The box at the rear of a wheelchair platform stands on the deck like a low wall, and a reclined chair can push its top backwards with 1.6 kN. One brace on each side ties it to the deck.

The brace starts on the deck 640 mm ahead of the wall's upright front face. It lies on the upper edge of a 1.5 mm web that rises at 15 degrees, and meets the wall about 180 mm above the deck. The box's top is 245 mm up. Passengers and straps brush against it. The platform takes two, so 300 a year.

Taken about the deck, the push is 1.6 kN × 245 mm, or 196 N·m a side. At 183 mm up, that becomes 1.07 kN along the deck and 1.1 kN in the brace. Round tube of 22 × 1.2 mm has 78 mm² of steel, so the stress is 14 MPa. The size is generous for strength, but it gives a smooth edge where people and straps touch it, and wall enough to weld.

The tube is S235, sawn to about 665 mm along its axis. The rear end is mitred at 15 degrees to lie flat on the wall for a full weld. The front end is cut square and closed by a separate cap.

CAD program (build123d, mm):

```python
"""Side brace, drawn level along x from the centre of its square front end. In place it rises at 15 degrees to the rear box, where it is mitred."""

import math
from build123d import *

def slope(angle):
    return math.tan(math.radians(angle))


BRACE_FOOT_X = -640
BRACE_ANGLE = 15
TUBE_D = 22
TUBE_WALL = 1.2
BRACE_LENGTH = -(BRACE_FOOT_X - TUBE_D / 2 * math.sin(math.radians(BRACE_ANGLE))) / math.cos(math.radians(BRACE_ANGLE))


def ring(outside, inside):
    with BuildSketch() as section:
        Circle(outside / 2)
        if inside:
            Circle(inside / 2, mode=Mode.SUBTRACT)
    return section.sketch


with BuildPart() as brace:
    extrude(Plane.YZ * ring(TUBE_D, TUBE_D - 2 * TUBE_WALL), BRACE_LENGTH + TUBE_D)
    split(bisect_by=Plane((BRACE_LENGTH, 0, 0), z_dir=(1, 0, -slope(BRACE_ANGLE))), keep=Keep.BOTTOM)

result = brace.part
```
